- The journal on which a folding propeller blade swings.
- Lower end: sits in a hub, in a seat 12 mm across and 2.5 mm deep with an M8 thread under it.
- Upper end: passes through a bar 5 mm thick, bored 12.1 mm, whose underside is 15.2 mm above the hub.
- Between them: the blade's root, 12 mm thick and bored 12.15 mm, starting 1 mm above the hub. A thrust washer 1 mm thick, bored 12.2 mm, lies under the root and another over it; a wave washer, bored 12.5 mm, fills the last 1.2 mm below the bar.
- An M8 screw from above runs through the part and is drawn tight on it with about 10 kN. The blade must still swing.
- The blade pulls sideways with 5.8 kN at full speed.
- Rain and spray; 8,000 needed yearly.

The screw must clamp metal and not the blade, so the sleeve fills the whole stack: 2.5 + 15.2 + 5 = 22.7 mm, flush with the bar's top. At 11.94 mm outside it enters hub and bar freely and leaves the blade room to turn. The bore is 8.5 mm, for the M8 screw.

Held at both ends, it bends under the blade's pull with about 150 MPa. The screw's 10 kN on 55 mm² adds 180 MPa. Together that is some 330 MPa, too much for soft stainless. I use 420 bar, bought hardened and tempered to 600 MPa, so nothing needs heat treatment after turning.

Both ends have 0.3 mm chamfers, which guide it into its seats. It is turned and parted from bar.

The model, in CadQuery:

```python
"""Blade sleeve."""

import cadquery as cq

HUB_T = 10.5
HUB_BAR_T = 5
ROOT_T = 12
PIVOT_D, PIVOT_SEAT, THRUST_T, WAVE_GAP = 12, 2.5, 1, 1.2  # a blade swings on a sleeve, between thrust washers and under a wave washer
HUB_H = HUB_T + ROOT_T + 2 * THRUST_T + WAVE_GAP

PIVOT_L = PIVOT_SEAT + HUB_H - HUB_T + HUB_BAR_T
BLADE_SLEEVE = [(4.25, 0), (PIVOT_D / 2 - 0.35, 0), (PIVOT_D / 2 - 0.03, 0.3), (PIVOT_D / 2 - 0.03, PIVOT_L - 0.3), (PIVOT_D / 2 - 0.35, PIVOT_L), (4.25, PIVOT_L)]


def make_blade_sleeve():
    """Carries a blade's pull of 5.8 kN into hub and bar; its screw is drawn tight on it.
    z = 0 is its lower end, on the floor of the hub's seat, 2.5 mm below the hub's face."""
    return cq.Workplane("XZ").polyline(BLADE_SLEEVE).close().revolve(360, (0, 0), (0, 1))


result = make_blade_sleeve()
```
